A chamber is clamped to a valve by claws that hook under the valve's flange. Beside the actuator this hooked edge is a loose strip, one at each end of the valve; the same piece should serve both.

Origin: the strip's outer lower edge, at mid-length; x inward, z up.
- Above: a fixed lip at z 8.
- Behind: a wall at x 9. Below, the body's waist starts at x 8, level with z 0.
- Length available: 213.5 mm.
- Body threads: M3 at y 0 and ±76, z 5, entered from outside.
- Claws need a groove 5 wide and 2 deep, from x 2.
- Bolt heads in 16 mm sinks, centred at x 15, reach down to z 3. They lie at y −99.5 and −15.5 at one end of the valve, and at the mirrored places at the other.

The claws push up with 2,000 N, spread along the strip. Dry, clean surroundings; 600 a year.

The claws push upward, so the strip should press on the lip and leave the M3 screws only to locate it. A bar 9 x 8 mm and 213 mm long fills the space under the lip. Spread over its top, 2,000 N is little more than 1 MPa, so 6061-T6 is ample; it is milled from square bar.

To be sure that it seats on the lip and not on the waist, I set its inner rim back by 0.3 mm. The 3.4 mm screw holes lie midway between the groove's ceiling and the top, with 1.3 mm left on each side.

The bolt sinks bite 2 mm into the back edge. I cut scallops for both hands, four in all, so that one piece fits either end. The top edges get a 0.5 mm chamfer.

CAD program (build123d, mm):

```python
"""Claw strip."""

from build123d import *

FACING = {"+x": (0, 90, 0), "-x": (0, -90, 0), "+y": (-90, 0, 0), "-y": (90, 0, 0), "+z": (0, 0, 0), "-z": (180, 0, 0)}
DOWN = (Align.CENTER, Align.CENTER, Align.MAX)
SIDES = (1, -1)


def at(x, y, z, facing="+z"):
    """A place whose own z axis points the way given."""
    return Location((x, y, z), FACING[facing])


BODY_W = 196
BODY_L = 580
FLANGE_T = 12
LIP_T = 4
REBATE = 9
EDGE = 0.5
CLAW_RIM, CLAW_W, CLAW_DEEP = 2, 5, 2
BOLT_HEAD = 16
BOLT_SINK = 9
BOLT_ROW = 83
BOLT_PITCH = 84
STRIP_L = 213
STRIP_H = FLANGE_T - LIP_T
STRIP_Y = (BODY_L - STRIP_L) / 2
STRIP_PLAY = 0.3  # the strip bears under the lip, and its inner rim clears the waist
STRIP_HOLES = [at(0, k * 76, 5, "-x") for k in (-1, 0, 1)]
STRIP_SCALLOPS = [at(BODY_W / 2 - BOLT_ROW, s * (STRIP_Y - k * BOLT_PITCH), STRIP_H) for s in SIDES for k in (1, 2)]


def rect(x0, x1, y0, y1, r=0):
    """Corners (x, y, radius) of a rectangle, anticlockwise."""
    (x0, x1), (y0, y1) = sorted((x0, x1)), sorted((y0, y1))
    return [(x0, y0, r), (x1, y0, r), (x1, y1, r), (x0, y1, r)]


def band(x0, x1, length, r=0):
    """A rectangle that lies evenly about y = 0."""
    return rect(x0, x1, -length / 2, length / 2, r)


def outline(corners):
    with BuildSketch() as sketch:
        Polygon(*[c[:2] for c in corners], align=None)
        for x, y, r in corners:
            if r:
                fillet(sketch.vertices().sort_by_distance((x, y, 0))[0], r)
    return sketch.sketch


def layer(corners, z0, z1, mode=Mode.ADD):
    """Extrudes an outline from z0 to z1 in the part being built."""
    extrude(Pos(0, 0, z0) * outline(corners), z1 - z0, dir=(0, 0, 1), mode=mode)


def pocket(corners, z0, z1):
    layer(corners, z0, z1, Mode.SUBTRACT)


def holes(places, *steps):
    """Sinks steps (diameter, depth) into the part being built, at each place."""
    with Locations(*places):
        for d, depth in steps:
            Cylinder(d / 2, depth, align=DOWN, mode=Mode.SUBTRACT)


with BuildPart() as strip:
    layer(band(0, REBATE, STRIP_L), 0, STRIP_H)
    chamfer(strip.edges().group_by(Axis.Z)[-1], EDGE)
    pocket(band(CLAW_RIM, CLAW_RIM + CLAW_W, STRIP_L), 0, CLAW_DEEP)
    pocket(band(CLAW_RIM + CLAW_W, REBATE, STRIP_L), 0, STRIP_PLAY)
    holes(STRIP_HOLES, (3.4, REBATE))
    holes(STRIP_SCALLOPS, (BOLT_HEAD, BOLT_SINK - LIP_T))  # clear two bolt heads at either end of the body

result = strip.part
```
